- Fixed core of a hip motor with its gear inside.
- Datum: inboard face of the output bearing, z outward, in mm.
- Output bearing: 42 outside, z 0 to 7, bonded. A mounting plate with its face at z = 2 and a 46 mm recess down to z = 0 holds it in.
- Ring gear: 42.98 outside, z 8.6 to 16.6, bonded, with a keyway for a 2 x 2 x 8 key. Planets sweep 40 across from z = 8.7.
- Stator: 46 bore with a flat 22.5 from the axis at 180°, z 9 to 21, bonded. Its windings lie outside radius 25.2 and reach down to z = 6.3.
- Motor housing: 70.8 bore, 80 outside, end face at z = 3.5.
- Six M3 screws join plate and housing through this part: radius 37.7 at ±35°, ±90° and ±150°.
- At peak the ring gear reacts 16.1 N m and the stator 1.9 N m. The stator heats up.
- 1,000 a year.

Gear, bearing, stator and housing must share one axis, so all their seats are turned on one piece. I use 6061, which also leads the stator's heat into the flange.

Only 1.47 mm of wall is left between ring gear and stator, and 0.97 mm at the stator's flat. The key sits in a slot through that wall, flush under the stator. If the bond failed, 16.1 N m at 22.2 mm radius would put 725 N on a 1.47 x 6 mm flank, 82 MPa, well below yield.

The bearing's seat is 6.7 mm deep for a 7 mm bearing, so this part's end stays 0.3 mm clear of the mounting plate's recess. From the shoulder to the recess's floor is 5 + 2 = 7 mm, which leaves no squeeze on the ring: the bond holds it, and the plate keeps it from coming out. The stator stops on a 48.5 mm shoulder, and a milled flat clocks it.

The 1.5 mm flange, 81 mm across, is clamped between plate and housing. A register 1 mm high centres the housing.

The part in build123d (millimetres):

```python
"""Stator hub."""

import math
from build123d import *

LEAD = 0.3
GLUE, SLIP, SEAT = 0.06, 0.06, 0.025  # play of bonded seats, pilots and bonded bearing rings
MODULE = 0.5
PLANET_TEETH = 34
RING_TEETH = 78
PLANET_R = MODULE * (RING_TEETH - PLANET_TEETH) / 2
GEAR_Z = 8.6
PLANET_D = MODULE * (PLANET_TEETH + 2)
RING_D = 43
OUTPUT_BEARING = (30, 42, 7)
KEY_W, KEY_L = 2, 8  # DIN 6885 A; it keys the ring gear, and lies in the stator hub's wall, flush under the stator
HUB_D = 46
STACK_Z = 9
STACK_L = 12
STATOR_FLAT = 22.5  # a flat in its bore clocks the stator and leaves its yoke whole
SEAT_FLAT, KEY_R = STATOR_FLAT - GLUE / 2, (HUB_D - GLUE) / 2 - KEY_W
HUB_RELIEF = (HUB_D + 2.5, 67)
HUB_FLANGE = 81
FLANGE_Z = 2
HOUSING_Z = 3.5
HOUSING_BORE = 70.8
FIXING_R = 37.7
FIXING_ANGLES = (35, 90, 150, -150, -90, -35)  # uneven, so that hub and housing fit one way only


def polar(radius, angle):
    return radius * math.cos(math.radians(angle)), radius * math.sin(math.radians(angle))


def across(x):
    """The plane at x on which sketches are drawn in y and z."""
    return Plane.YZ.offset(x)


def broken(corners):
    """The points (diameter, z) of a turned outline; a third number is that corner's chamfer."""
    points = []
    for k, (d, z, *edge) in enumerate(corners):
        for other in (corners[k - 1], corners[(k + 1) % len(corners)]) if edge else [None]:
            way = Vector((other[0] - d) / 2, other[1] - z).normalized() * edge[0] if edge else Vector()
            points.append((d + 2 * way.X, z + way.Y))
    return points


def half_section(corners):
    with BuildSketch(Plane.XZ) as section:
        with BuildLine():
            Polyline([(d / 2, z) for d, z in broken(corners)], close=True)
        make_face()
    return section.sketch


def drill(places, d, start, end):
    """Holes along z between two heights, in the piece that is being built."""
    with Locations([(x, y, (start + end) / 2) for x, y in places]):
        Cylinder(d / 2, abs(end - start), mode=Mode.SUBTRACT)


def recess(inside, outside, start, end):
    """An annular groove about z between two heights, in the piece that is being built."""
    revolve(half_section([(inside, start), (outside, start), (outside, end), (inside, end)]), mode=Mode.SUBTRACT)


FIXINGS = [polar(FIXING_R, a) for a in FIXING_ANGLES]
STACK_TOP, PLANET_ROOM = STACK_Z + STACK_L, 2 * PLANET_R + PLANET_D + 0.8
HUB_OUTSIDE = [(HUB_D - SLIP, LEAD, LEAD), (HUB_D - SLIP, FLANGE_Z), (HUB_FLANGE, FLANGE_Z), (HUB_FLANGE, HOUSING_Z), (HOUSING_BORE - SLIP, HOUSING_Z),
               (HOUSING_BORE - SLIP, HOUSING_Z + 1, LEAD), (HUB_RELIEF[0], HOUSING_Z + 1), (HUB_RELIEF[0], STACK_Z), (HUB_D - GLUE, STACK_Z), (HUB_D - GLUE, STACK_TOP, LEAD)]
HUB_INSIDE = [(RING_D, STACK_TOP, LEAD), (RING_D, GEAR_Z), (PLANET_ROOM, GEAR_Z), (PLANET_ROOM, GEAR_Z - 0.5), (39.5, GEAR_Z - 0.5), (39.5, OUTPUT_BEARING[2]),
              (OUTPUT_BEARING[1] + SEAT, OUTPUT_BEARING[2]), (OUTPUT_BEARING[1] + SEAT, LEAD, LEAD)]


def key_outline():
    with BuildSketch(across(KEY_R)) as outline, Locations((0, STACK_Z + KEY_L / 2)):
        SlotOverall(KEY_L, KEY_W, rotation=90)
    return outline.sketch


with BuildPart() as hub:
    revolve(half_section(HUB_OUTSIDE + HUB_INSIDE))
    recess(*HUB_RELIEF, HOUSING_Z, HOUSING_Z + 1)
    drill(FIXINGS, 3.2, FLANGE_Z, HOUSING_Z)
    extrude(key_outline(), KEY_W, mode=Mode.SUBTRACT)
    with BuildSketch(Plane.XZ):  # the stator's flat, with its lead-in
        Polygon((-SEAT_FLAT, STACK_Z), (-SEAT_FLAT, STACK_TOP - LEAD), (LEAD - SEAT_FLAT, STACK_TOP), (-HUB_D, STACK_TOP), (-HUB_D, STACK_Z), align=None)
    extrude(amount=HUB_D / 2, both=True, mode=Mode.SUBTRACT)

result = hub.part
```
